Design the wall that guides plug-in power units between two neighbouring bays of a rack shelf. It stands between a deck and a roof 88.1 mm above it, both 1.2 mm sheet. Each has three slots of 15.3 x 1.4 mm in line; taking the front slot's centre as datum, the others lie 90 and 180 mm behind.

The units weigh 2.5 kg, are 86 mm wide at 88 mm pitch, and slide in from the front until their rear ends are 221 mm behind the datum. Hinge screws on their sides narrow the gap between units to 1.5 mm; with the units home, these heads end 41.2 mm ahead of the datum. Screw heads on a board begin 222.6 mm behind it. The wall takes only the sideways push of a hand-guided unit. The yearly need is 8,000.

Two units leave 2 mm between them. A 1.2 mm steel sheet takes its share and leaves 0.4 mm of play a side, enough to slide and close enough to guide.

The plate runs from 40 mm ahead of the datum to 221 mm behind it. That starts it 1.2 mm behind the hinge screws, carries the guidance to the rear end of a unit that is home, and stops 1.6 mm short of the board's screws. Its corners are rounded by 2 mm.

Three tenons, 15 mm long, stand out 1.2 mm at top and bottom. They locate the wall in the slots and end flush with the far faces of deck and roof, where they can be laser welded from outside the bays. The piece is flat and the same for all four places, so at 8,000 a year it is blanked in a die from DC01 and nickel plated.

The model, in FreeCAD:

```python
"""Divider. The side guide between two bays, tenoned into deck and roof.

x runs to the rear from 45 mm ahead of the front slot's centre, and z up from 22.5 mm below the deck's top.
"""

import FreeCAD as App
import Part
from FreeCAD import Vector

T = 1.2
DECK_Z = 22.5
ROOF_Z = 110.6
DIVIDER_FRONT, TENONS_X, TENON = 5, (45, 135, 225), 15
UNIT_END = 266

tenons = [
    Part.makeBox(TENON, T, ROOF_Z - DECK_Z + 2 * T, Vector(x - TENON / 2, -T / 2, DECK_Z - T))
    for x in TENONS_X
]

divider = Part.makeBox(
    UNIT_END - DIVIDER_FRONT, T, ROOF_Z - DECK_Z, Vector(DIVIDER_FRONT, -T / 2, DECK_Z)
)
corners = [e for e in divider.Edges if abs(e.Vertexes[0].Y - e.Vertexes[1].Y) > T / 2]
divider = divider.makeFillet(2, corners)
divider = divider.multiFuse(tenons).removeSplitter()

result = divider
Part.show(result)
```
